The cap joins a drone propeller to a motor's magnet ring and bearings. Heights are from the motor's mounting face.

- Propeller: face at 33 mm or lower; 12 mm bore, 12 mm deep; M3 threads, four on a 30 mm circle, four on a 24 mm circle, staggered by 45°
- Bearing inner rings: 17 mm bore, 19.9 mm outside, stacked from 3.55 to 19.45 mm
- Retainer under the lower ring: 4.9 mm pilot up to 4.95 mm, three M3 screws on an 11 mm circle, 3 kN clamp
- Magnet ring: 85.4 mm bore, 88 mm outside, top at 21.5 mm
- 42 magnets, 5 mm wide, tops at 19.8 mm
- Fixed core: 81 mm across, top at 20.0 mm; coils to 22.3 mm within 79 mm diameter
- Loads: 80 N lift, 5 N m tilting, 3 N m torque
- Cooling air must pass; spray mist
- 1,500 a year

The propeller's tilting moment should meet no joint before the bearings, so cap and journal are one piece of 6061-T6. Journal, shoulder and ring register are turned in one chucking, which keeps the magnets concentric with the bearings.

The 12 mm bore reaches past the bearing shoulder and leaves a 17/12 mm tube there. Tilting gives 5,000 / 363 = 14 MPa and the clamp a steady 3,000 / 114 = 26 MPa, each about three times that at the 0.3 mm fillet; this is the section to fatigue-test, with the screws tightened. The journal ends 0.4 mm inside the lower ring, so the clamp acts on the rings.

Five spokes leave windows for air. Each takes 15 N at the rim, about 7 MPa at its root. Forty-two shallow pockets, 5.1 mm wide, space the magnets. The rim is relieved to clear the core by 0.8 mm above and 0.7 mm outside. The hub is 4.5 mm thick at the propeller threads.

The model, in CadQuery:

```python
"""Rotor cap."""

from math import hypot, radians, tan
import cadquery as cq

MOTOR_D = 88
HEIGHT = 29.5
EDGE = 0.3
LEAD_IN = 0.5
DRILL_POINT = 118
M3 = 3
M3_DRILL = 2.5
THREAD_MOUTH = 0.25
BEARING_BORE = 17
BEARING_W = 5
LOWER_BEARING_Z, UPPER_BEARING_Z = 3.5, 14.5
PRELOAD_SHIFT = 0.05  # each inner ring is drawn so far toward the other, which takes up its play and preloads its balls
LOWER_RING_Z, UPPER_RING_Z = LOWER_BEARING_Z + PRELOAD_SHIFT, UPPER_BEARING_Z - PRELOAD_SHIFT
SHOULDER_Z = UPPER_RING_Z + BEARING_W
STATOR_D = 81
HUB_D, HUB_FACE_D, CAP_BORE = 39, 40, 12
SPOKES, SPOKE_TIP_W, SPOKE_FLARE, SPOKE_ROOT_R = 5, 13.4, 5, 4
SPOKE_TIP_Z = 25.5
SCALLOP_D, SCALLOP_CIRCLE = 12, 93.5
CAP_RIM_BORE, CAP_RIM_Z, CAP_RIM_TOP = 80, 21.5, 23.8
HUB_EDGE_Z = 26.5
SPOKE_BEND_D = 48
PAD_D, PAD_Z = 35, 25
BOSS_D = 19.5  # bears on the inner ring only
CAP_BORE_DEPTH = 12
PROP_HOLES, PROP_OUTER, PROP_INNER, PROP_ANGLE = 4, 30, 24, -18  # ISO metric M3, for the propeller
PROP_STAGGER = 180 / PROP_HOLES
FINGER_BORE, FINGER_Z, POCKET_W = 83.6, 19, 5.1
RIM_RELIEF_D, RIM_RELIEF_Z = 82.4, 20.8  # clears the fixed core by 0.8 above and 0.7 outside
AIR_GAP = 0.4
POLES = 42
MAGNET_T = 1.8
MAGNET_TOP = 19.8
MAGNET_BORE = STATOR_D + 2 * AIR_GAP
RING_BORE = MAGNET_BORE + 2 * MAGNET_T
REGISTER_D = RING_BORE - 0.06  # bonded
JOURNAL_D = BEARING_BORE - 0.01  # g5; the aluminium grows into the rings as the motor warms
JOURNAL_FILLET = 0.3  # within the ring's chamfer
CLAMP_GAP = 0.4  # the journal ends inside the lower ring, so the retainer bears on the ring alone, even with the narrowest rings
JOURNAL_Z = LOWER_RING_Z + CLAMP_GAP
RECESS_D, RECESS_DEPTH = 5, 1.5
SCREWS = 3
SCREW_CIRCLE = 11
SCREW_TAP_DEPTH = 7.5
SCREW_DRILL_DEPTH = 9


def circles(part, d, z):
    """The round edges of diameter d about the axis at height z."""
    return part.edges("%CIRCLE").filter(
        lambda e: abs(e.radius() - d / 2) < 1e-3 and (e.Center() - cq.Vector(0, 0, z)).Length < 1e-3)


def point_length(d):
    return d / 2 / tan(radians(DRILL_POINT / 2))


def spoke_half_width(x):
    return SPOKE_TIP_W / 2 - (MOTOR_D / 2 - x) * tan(radians(SPOKE_FLARE))


def cap_windows():
    """The five openings between the spokes, open to the outside."""
    base = cq.Workplane("XY", origin=(0, 0, CAP_RIM_TOP))
    windows = base.circle(MOTOR_D / 2 + 2).circle(HUB_D / 2).extrude(HEIGHT)
    spoke = (
        cq.Workplane("XY", origin=(0, 0, CAP_RIM_TOP))
        .polyline([(x, side * spoke_half_width(x)) for x, side in ((0, -1), (MOTOR_D, -1), (MOTOR_D, 1), (0, 1))])
        .close()
        .extrude(HEIGHT)
    )
    for i in range(SPOKES):
        windows = windows.cut(spoke.rotate((0, 0, 0), (0, 0, 1), i * 360 / SPOKES))
    return (
        windows.edges("|Z")
        .filter(lambda e: hypot(e.Center().x, e.Center().y) < HUB_D / 2 + 0.01)
        .fillet(SPOKE_ROOT_R)
    )


floor_z = HEIGHT - CAP_BORE_DEPTH
cap = (
    cq.Workplane("XZ")
    .polyline([
        (0, JOURNAL_Z), (JOURNAL_D / 2, JOURNAL_Z), (JOURNAL_D / 2, SHOULDER_Z), (BOSS_D / 2, SHOULDER_Z),
        (BOSS_D / 2, PAD_Z), (PAD_D / 2, PAD_Z), (PAD_D / 2, HUB_EDGE_Z), (SPOKE_BEND_D / 2, HUB_EDGE_Z),
        (CAP_RIM_BORE / 2, CAP_RIM_TOP), (CAP_RIM_BORE / 2, RIM_RELIEF_Z), (RIM_RELIEF_D / 2, RIM_RELIEF_Z),
        (RIM_RELIEF_D / 2, MAGNET_TOP), (FINGER_BORE / 2, MAGNET_TOP),
        (FINGER_BORE / 2, FINGER_Z), (REGISTER_D / 2, FINGER_Z), (REGISTER_D / 2, CAP_RIM_Z),
        (MOTOR_D / 2, CAP_RIM_Z), (MOTOR_D / 2, SPOKE_TIP_Z), (HUB_FACE_D / 2, HEIGHT), (CAP_BORE / 2, HEIGHT),
        (CAP_BORE / 2, floor_z), (0, floor_z),
    ])
    .close()
    .revolve(360, (0, 0, 0), (0, 1, 0))
)
cap = circles(cap, JOURNAL_D, SHOULDER_Z).fillet(JOURNAL_FILLET)
cap = circles(cap, CAP_BORE, HEIGHT).add(circles(cap, JOURNAL_D, JOURNAL_Z)).chamfer(LEAD_IN)
cap = circles(cap, REGISTER_D, FINGER_Z).chamfer(EDGE)

# End of the journal: a recess for the retainer's pilot, and 3 x M3 for its screws
journal_end = cq.Workplane(cq.Plane(origin=(0, 0, JOURNAL_Z), xDir=(1, 0, 0), normal=(0, 0, -1)))
cap = (
    cap.copyWorkplane(journal_end)
    .pushPoints([(0, 0)])
    .cskHole(RECESS_D, RECESS_D + 2 * EDGE, 90, RECESS_DEPTH)
    .polarArray(SCREW_CIRCLE / 2, 0, 360, SCREWS)
    .cskHole(M3, M3 + 2 * THREAD_MOUTH, 90, SCREW_TAP_DEPTH)
    .polarArray(SCREW_CIRCLE / 2, 0, 360, SCREWS)
    .hole(M3_DRILL, SCREW_DRILL_DEPTH)
)
drill_point = cq.Solid.makeCone(M3_DRILL / 2, 0, point_length(M3_DRILL))
cap = cap.cut(
    cq.Workplane("XY", origin=(0, 0, JOURNAL_Z + SCREW_DRILL_DEPTH))
    .polarArray(SCREW_CIRCLE / 2, 0, 360, SCREWS)
    .eachpoint(lambda loc: drill_point.moved(loc), True)
)

# Five windows, and a scallop in each spoke's tip, down to the top of the rim
scallops = (
    cq.Workplane("XY", origin=(0, 0, CAP_RIM_TOP))
    .polarArray(SCALLOP_CIRCLE / 2, 0, 360, SPOKES)
    .circle(SCALLOP_D / 2)
    .extrude(HEIGHT)
)
cap = cap.cut(cap_windows()).cut(scallops)

# A pocket for each magnet; the fingers between them space and drive the poles
pockets = (
    cq.Workplane("XY", origin=(0, 0, FINGER_Z))
    .polarArray(RING_BORE / 2, 0, 360, POLES)
    .rect(POCKET_W, POCKET_W)
    .extrude(MAGNET_TOP - FINGER_Z)
)
cap = cap.cut(pockets)

# Propeller face: 4 x M3 on 30 and 4 x M3 on 24
cap = cap.copyWorkplane(cq.Workplane("XY", origin=(0, 0, HEIGHT)))
for circle, angle in ((PROP_OUTER, PROP_ANGLE), (PROP_INNER, PROP_ANGLE + PROP_STAGGER)):
    cap = cap.polarArray(circle / 2, angle, 360, PROP_HOLES).cskHole(M3, M3 + 2 * THREAD_MOUTH, 90, HEIGHT - PAD_Z)

result = cap
```
